A screw inside a robot hand pushes a round bronze nut to and fro to work the fingers. Something has to guide that nut and hold the screw's bearing in place; that is this part.

All depths start at the bearing's face. The hand's bore is 40 mm, and the bearing's outer ring covers 26 to 40 mm. A circlip reaches out to 24 mm across and 1.1 mm deep, and the screw's 17 mm shoulder to 3 mm. Both turn. The palm closes the bore at 36 mm. The nut is 19.94 mm across; its near end travels between 9.6 and 20.4 mm.

On one side of the hand, a 6 mm pin comes in at 29 mm to stop the nut from turning, and a grease nipple feeds in at 8 mm. The screw's thrust is 2,000 N either way. Production is 100 a year.

One sleeve can do both jobs if it fills the space from bearing to palm. At 36 mm long it passes the thrust from the bearing's outer ring to the palm.

Its first 5 mm are bored out to 34 mm, which clears the turning circlip and shoulder. The rim left there has 346 mm², so 2,000 N gives 6 MPa. Beyond it the bore is 20 mm, with 0.03 mm of play round the nut on the radius. Even at the far end of its travel the nut has over 15 mm of guide.

I turn it from 6061-T6 and hard anodise it, so that the bronze slides on a hard surface. The outside is 39.96 mm and slips into the hand.

A 6.05 mm cross hole lets the pin through to the nut. A 3 mm hole at 8 mm brings in grease; the nut's end never comes nearer than 9.6 mm, so its rim leaves the hole open.

The part in build123d (millimetres):

```python
"""Guide sleeve. z counts from the gripper's mounting face; the bearing's face, where the depths start, is at z = 297."""

import math
from build123d import *

HAND_END = 335
HAND_BORE = 20
NIPPLE_Z = 305
THRUST_Z = 285
THRUST_W = 12
NUT_R = 10
GUIDE_PIN = 6
GUIDE_PIN_Z = 326


def bolt_circle(r, count, z, start=0, turn=Location()):
    return [Rot(0, 0, start + 360 * k / count) * Pos(r, 0, z) * turn for k in range(count)]


def radial(r, count, z, start=0):
    return bolt_circle(r, count, z, start, Rot(0, 90, 0))


def broken(points, edge):
    """A closed outline with a lead-in chamfer on each square outside corner."""
    corners = [Vector(p) for p in points]
    hand = math.copysign(1, sum(a.cross(b).Z for a, b in zip(corners, corners[1:] + corners[:1])))
    out = []
    for before, corner, after in zip(corners[-1:] + corners[:-1], corners, corners[1:] + corners[:1]):
        a, b = corner - before, after - corner
        if edge and corner.X and a.normalized().cross(b.normalized()).Z * hand > 0.99 and min(a.length, b.length) > 2.2 * edge:
            out += [corner - a.normalized() * edge, corner + b.normalized() * edge]
        else:
            out.append(corner)
    return [(p.X, p.Y) for p in out]


def section(*points, edge=0.5):
    """Half the section of a round piece, as (radius, z)."""
    return Face(Wire.make_polygon([(r, 0, z) for r, z in broken(points, edge)]))


def bored(d, depth):
    return Solid.make_cylinder(d / 2, depth, Plane.XY.offset(-depth))


def grease_way(r):
    return radial(r, 1, NIPPLE_Z, 90)[0]


start = THRUST_Z + THRUST_W
with BuildPart() as sleeve:
    revolve(section((HAND_BORE - 3, start), (HAND_BORE - 0.02, start), (HAND_BORE - 0.02, HAND_END - 2), (NUT_R, HAND_END - 2), (NUT_R, start + 5), (HAND_BORE - 3, start + 5)), Axis.Z)
    add([radial(HAND_BORE, 1, GUIDE_PIN_Z, 90)[0] * bored(GUIDE_PIN + 0.05, 11), grease_way(HAND_BORE) * bored(3, 11)], mode=Mode.SUBTRACT)

result = sleeve.part
```
